Air for a toy cannon's shot is pushed out of this cylinder by a spring piston.

Datum: the face of the plug that closes the front; x to the rear.
- Plug: 18.8 mm across, 7 mm long, with a flange in front at x = -7. It seals with an O-ring of 16.5 x 1.5 mm in a groove 16.5 mm across.
- Piston: 18.6 mm head with a floating ring of the same size. The ring's centre is at x = 3 at rest and moves back by up to 32 mm. The head ends 2.6 mm behind it.
- Housing: two plastic halves with a 20.1 mm bed, which ends at x = 41.1.
- Pressure about 0.5 bar, five strokes a second, damp air.
- Both rings are pushed in from the ends and must not be cut.
- 30,000 a year.

A sliding ring wants a bore that is smooth and parallel from end to end. A moulded cylinder would need draft, so the ring would fit at one end only. Drawn tube has the right bore as delivered and needs only sawing and facing. Brass stands the damp without a coating.

The sizes come from what touches it. A tube of 20 mm with a 0.5 mm wall fits the 20.1 mm bed and leaves a bore of 19 mm. There the plug's ring is squeezed from 1.5 to 1.25 mm. Pressure hardly loads the wall: 0.05 MPa × 9.5/0.5 is about 1 MPa.

The length is 48 mm, from the plug's flange to just short of the bed's end. With the piston fully back, its head still has more than 3 mm of tube behind it, of which the last 1 mm is the lead-in. Both ends have a chamfer inside to lead the rings in, 0.35 mm deep and 1 mm long. The rings are 16.5 + 2 × 1.5 = 19.5 mm across. A 0.2 mm chamfer would open the mouth to only 19.4 mm, so they would meet its edge and could be cut; this one opens it to 19.7 mm. It leaves 0.15 mm of wall at the ends, so the outside edge is only deburred.

The part in CadQuery (millimetres):

```python
"""Cylinder. z runs to the rear like the brief's x, but the plug's face (x = 0) lies at z = -13."""

import cadquery as cq

CYLINDER_LEAD_IN = (0.35, 1)  # depth and length; opens the mouths to 19.7 for rings 19.5 across
CYLINDER = 20
CYLINDER_WALL = 0.5
CYLINDER_ENDS = (-20, 28)

diameter = CYLINDER
wall = CYLINDER_WALL
ends = CYLINDER_ENDS
depth, length = CYLINDER_LEAD_IN
inner = diameter / 2 - wall

result = (
    cq.Workplane("XZ")
    .polyline(
        [
            (diameter / 2, ends[0]),
            (diameter / 2, ends[1]),
            (inner + depth, ends[1]),
            (inner, ends[1] - length),  # each cone meets the bore at the lead-in's length from the end
            (inner, ends[0] + length),
            (inner + depth, ends[0]),
        ]
    )
    .close()
    .revolve(360, (0, 0), (0, 1))
)
```
